A robot's wrist fork is carried by a reducer on its right and by this journal on its left. The journal is fixed to the wrist body, and the drive for the last axis passes through it. Measure outward from the wrist centre.

- Wrist body: flat face at 62 mm with a bore of 52, 28 deep, and a face O-ring on a 72 circle.
- Fork: rubber seal 80 × 100 × 10 from 76 to 86, then ball bearing 61816 (80 bore, 10 wide) from 86 to 96. The seal is in the fork before the journal is pushed in.
- Inside: a 15 mm shaft in two bearings 6002 (32 outside, 9 wide), at 36 to 45 and 87 to 96.
- A gear turns just beyond 96, so nothing may stand out there.
- Load: up to 18 kN across the bearing at peak torque, if the reducer gives no help against tilting.
- Swing ±125 degrees at 29 rpm, in oil. 1,500 a year.

Everything here is round and on one axis, so it is turned from C45 bar. The 80.02 mm outside carries seal and bearing together. The seal's track is induction-hardened to 55 HRC and ground in one plunge with the bearing's seat, so the two run true. A cone from 75.5 mm over the first 6 mm lets the seal's lip ride up as the journal goes in.

A 51.97 mm spigot centres it in the wrist body and reaches in to 36 mm, where it holds the inner shaft bearing. Between the two bearing seats the bore narrows to 27 mm, which gives each outer ring a shoulder.

Six M6 screws on a 62 circle hold it, their heads sunk 9 mm so the gear passes. 18 kN acts 29 mm outside the joint, which is 0.52 kN m. The worst screw gets 2 × 520 / (6 × 0.031) = 5.6 kN, about 280 MPa in an M6. The spigot takes the shear.

The model, in OpenSCAD:

```openscad
// Trunnion.

$fn = 180;

LEAD = 0.5;  // a lead-in on each outer corner
CLEAR = 6.6;  // M6
HEAD = 10;
SEAL_LEAD = [75.5, 6];  // DIN 3760: a seal's track begins with a cone of about 20 degrees, from this diameter and so long
TIGHT = 0.02;
SNUG = 0.01;
PLAY = 0.06;

HEAD_LEFT = -62;
TRUNNION_SPIGOT = 52;
CROSS_BEARINGS = [36, 87];
CHEEK_FLOOR = 96;
TRUNNION_TRACK = 80 + TIGHT;  // the seal's track: induction-hardened to 55 HRC, and plunge-ground to Ra 0.4 with the bearing's seat
SCREW_CIRCLE = 62;
SCREW_COUNT = 6;
HEAD_DEPTH = 9;
eps = 0.01;

// (radius, z) along the shaft
module outside() {
    spigot = (TRUNNION_SPIGOT - PLAY / 2) / 2;
    track = TRUNNION_TRACK / 2;
    polygon([
        [0, CROSS_BEARINGS[0]],
        [spigot - LEAD, CROSS_BEARINGS[0]],
        [spigot, CROSS_BEARINGS[0] + LEAD],
        [spigot, -HEAD_LEFT],
        [SEAL_LEAD[0] / 2, -HEAD_LEFT],
        [track, -HEAD_LEFT + SEAL_LEAD[1]],
        [track, CHEEK_FLOOR - LEAD],
        [track - LEAD, CHEEK_FLOOR],
        [0, CHEEK_FLOOR]
    ]);
}

// (radius, z) along the bore, with a bearing's seat at each end
module cross_bore() {
    seat = (32 - SNUG) / 2;
    middle = 27 / 2;
    shoulder = CROSS_BEARINGS[0] + 9;
    polygon([
        [0, CROSS_BEARINGS[0] - eps],
        [seat + LEAD + eps, CROSS_BEARINGS[0] - eps],
        [seat, CROSS_BEARINGS[0] + LEAD],
        [seat, shoulder],
        [middle + LEAD, shoulder],
        [middle, shoulder + LEAD],
        [middle, CROSS_BEARINGS[1] - LEAD],
        [middle + LEAD, CROSS_BEARINGS[1]],
        [seat, CROSS_BEARINGS[1]],
        [seat, CHEEK_FLOOR - LEAD],
        [seat + LEAD + eps, CHEEK_FLOOR + eps],
        [0, CHEEK_FLOOR + eps]
    ]);
}

module trunnion_screws() {
    for (k = [0 : SCREW_COUNT - 1])
        rotate([0, 0, 30 + 360 * k / SCREW_COUNT])
            translate([SCREW_CIRCLE / 2, 0, 0]) {
                translate([0, 0, -HEAD_LEFT - eps])
                    cylinder(d = CLEAR, h = CHEEK_FLOOR + HEAD_LEFT - HEAD_DEPTH + 2 * eps);
                translate([0, 0, CHEEK_FLOOR - HEAD_DEPTH])
                    cylinder(d = HEAD + 2, h = HEAD_DEPTH + eps);
            }
}

difference() {
    rotate_extrude()
        difference() {
            outside();
            // reaches past the axis, so that the bore is open
            union() {
                cross_bore();
                translate([-1, CROSS_BEARINGS[0] - 1])
                    square([2, CHEEK_FLOOR - CROSS_BEARINGS[0] + 2]);
            }
        }
    trunnion_screws();
}
```
